An autonomous floor scrubber has a flat steel base plate. Under it, one upright member on each side carries the brush deck's links, the squeegee yoke and an anti-tip roller.

Datum: the plate's underside, on the vertical through the link pivots.

- Link pivots: 39 and 94 mm down; shoulder screws, M8.
- Yoke pivot: 25 mm behind, 176 mm down; M8.
- Roller axle: 37 mm ahead, 188 mm down; M10. The roller's middle runs 8 mm outside the member's outer face.
- Roller load: up to 1,200 N upward in a hard stop.
- A 90 mm motor crosses the member's plane, centred 68 mm behind and 114 mm down.
- Three cross ribs, 8 mm thick and 40 mm deep, cross it with front faces 28, 90 and 248 mm behind.
- Stiffen the plate back to the castor, 367 mm behind.
- Stay within 60 mm ahead; the floor is 214 mm down.
- Wet floors; 600 a year.

Four pivots and a long stiffener lie in one plane, so one flat plate can do it all: 8 mm S235, laser-cut, with the threads tapped through it. Bare, it would rust on wet floors, so it is painted once it is welded, with the threads plugged.

A 40 mm strip runs 364 mm back under the base plate. Slots 8.2 mm wide and half its depth let the ribs cross it. Three tabs on the top edge locate it for welding.

The motor decides the rest. A 30 mm leg goes down ahead of it, 7 mm clear, and spreads into a foot under it for the yoke pivot and a toe for the roller.

The leg is weakest at the lower link thread. The roller's 1,200 N acts 38 mm ahead of the leg's middle (39 MPa) and 12 mm to the side of it (61 MPa). With 7 MPa of direct compression that makes about 107 MPa, under half of the yield stress.

The part in OpenSCAD (millimetres):

```openscad
// Link web, drawn lying flat about its top edge, over the link pivots: x runs rearward and y up. Its toe carries the roller.
// The constants give places rearward of the motor's axis, and heights over the floor.

$fn = 96;
eps = 0.01;

FLOOR_Z = 214;
PLATE = 8;
// depth and front faces of the cross ribs, and the rear end of the web, beside the castor
RIB_H = 40;
RIB_Y = [-40, 22, 180];
WEB_END = 296;
// the tabs stand in slots of the base plate; the play is left on either side of each rib
TAB_W = 30;
TAB_L = 3.8;
TAB_PLAY = 0.1;
WEB_TABS = [-90, 140, 250];
ROLLER_Y = -105;
ROLLER_D = 40;
ROLLER_GAP = 6;
ROLLER_Z = ROLLER_D / 2 + ROLLER_GAP;
LINK_Y = -68;
LINK_Z = [120, 175];
YOKE_Y = -43;
YOKE_Z = 38;

function unit(v) = v / norm(v);

// The points of an arc of radius r in the corner at here, between its neighbours.
function corner(before, here, after, r) =
    let (
        back = unit(before - here),
        on = unit(after - here),
        half = acos(back * on) / 2,
        inward = unit(back + on),
        centre = here + inward * r / sin(half),
        middle = atan2(-inward[1], -inward[0]),
        sweep = sign(cross(on, back)) * (180 - 2 * half),
        steps = ceil($fn * abs(sweep) / 360)
    )
    [for (i = [0 : steps])
        let (a = middle + sweep * (i / steps - 0.5))
        centre + r * [cos(a), sin(a)]];

// A face inside the points; the third number in a point is that corner's own radius.
module outline(points) {
    n = len(points);
    xy = [for (p = points) [p[0], p[1]]];
    polygon([for (k = [0 : n - 1])
        each points[k][2] > 0
            ? corner(xy[(k + n - 1) % n], xy[k], xy[(k + 1) % n], points[k][2])
            : [xy[k]]]);
}

// On the top edge, at y = 0.
module tab(x, width) {
    translate([x - width / 2, -1])
        square([width, TAB_L + 1]);
}

// A slot for a cross rib, open at the top edge.
module halving(rib) {
    depth = RIB_H / 2 + 2 * TAB_PLAY;
    translate([rib - LINK_Y - TAB_PLAY, -depth])
        square([PLATE + 2 * TAB_PLAY, depth + eps]);
}

// x, y and diameter
WEB_TAPS = [
    for (z = LINK_Z) [0, z - FLOOR_Z, 8],
    [YOKE_Y - LINK_Y, YOKE_Z - FLOOR_Z, 8],
    [ROLLER_Y - LINK_Y, ROLLER_Z - FLOOR_Z, 10]
];

foot = YOKE_Z - FLOOR_Z - 13;
y = ROLLER_Y - LINK_Y;
z = ROLLER_Z - FLOOR_Z;
end = WEB_END - LINK_Y;

linear_extrude(height = PLATE)
    difference() {
        union() {
            outline([
                [-52, 0, 0], [-52, -12, 6], [-14, -36, 20], [-14, z + 40, 20],
                [y - 14, z + 8, 12], [y - 14, z - 14, 13], [y + 18, z - 14, 20],
                [y + 44, foot, 20], [38, foot, 12], [38, foot + 25, 8],
                [16, foot + 42, 20], [16, -56, 20], [50, -RIB_H, 40],
                [end, -RIB_H, 10], [end, 0, 0]
            ]);
            for (place = WEB_TABS)
                tab(place - LINK_Y, TAB_W);
        }
        for (rib = RIB_Y)
            halving(rib);
        for (tap = WEB_TAPS)
            translate([tap[0], tap[1]])
                circle(d = tap[2]);
    }
```
